Two 30204 taper roller bearings carry a robot's wrist on a 20 mm shaft, and this part sets how tightly they run. Their inner rings face each other across a gap of 28.5 mm, measured afresh on every robot, and each ring's face there is 26 mm across. A screw squeezes rings and part together with up to 18 kN. All of it lies in a 47 mm bore, where two circlips leave 22.5 mm between them. The shaft is pushed through last, when nobody can see or reach inside. Expect 300 a year.

The preload depends on one length, so the part is a plain sleeve that can be faced to fit. It is made 0.02 mm shorter than the measured gap; the screw closes that and loads the rollers.

The sleeve is 26 mm outside, like the rings' faces, with a bore of 20.2 mm that slides over the shaft. That leaves 210 mm² of steel, so 18 kN gives 86 MPa and shortens it by about 0.012 mm. That adds to the 0.02 mm: with the screw fully tight the rings close by about 0.03 mm, and this is the preload that the rollers feel. C45 takes the stress without setting, so the preload stays.

A loose sleeve would drop to the bottom of the bore and block the shaft. A collar in its middle, 46 mm across and 10 mm wide, keeps it within 0.5 mm of centre and fits between the circlips. The sleeve is turned and parted from bar, turned from its other end, and faced to length.

CAD program (build123d, mm):

```python
"""Wrist spacer. Faced to 0.02 under the gap that is measured between its cones; the screw shortens it by up to 0.012 more, and the two together are their preload. Its collar centres it in the forearm until the shaft passes."""

from build123d import *

WRIST_BEARING, WRIST_BEARING_Z = (20, 47, 15.25), 13  # 30204; its back, from the forearm's middle
CONE_SPACER = (26, 2 * (WRIST_BEARING_Z + WRIST_BEARING[2] - 14))  # between the cones, which are 14 wide: diameter, length


def outline(points, plane=Plane.XY):
    """A sketch through corners (u, v); a third number rounds that corner."""
    flat = [p[:2] for p in points]
    clockwise = sum((b[0] - a[0]) * (b[1] + a[1]) for a, b in zip(flat, flat[1:] + flat[:1])) > 0
    with BuildSketch(plane) as sketch:
        Polygon(*(flat[::-1] if clockwise else flat), align=None)
        for u, v, radius in [p for p in points if len(p) == 3]:
            fillet(sketch.vertices().sort_by_distance((u, v, 0))[0], radius)
    return sketch.sketch


def ring_profile(inner, outer, height, edge=0.5):
    r, R = inner / 2, outer / 2
    return [(R - edge, 0), (R, edge), (R, height - edge), (R - edge, height)], [(r + edge, height), (r, height - edge), (r, edge), (r + edge, 0)]


def wrist_spacer_profile():
    (d, length), collar = CONE_SPACER, WRIST_BEARING[1] / 2 - 0.5
    outside, inside = ring_profile(WRIST_BEARING[0] + 0.2, d, length, 0.3)
    return [*outside[:2], (d / 2, length / 2 - 5), (collar, length / 2 - 5), (collar, length / 2 + 5), (d / 2, length / 2 + 5), *outside[2:]], inside


with BuildPart() as spacer:
    revolve(outline(sum(wrist_spacer_profile(), []), Plane.XZ), Axis.Z)

result = spacer.part
```
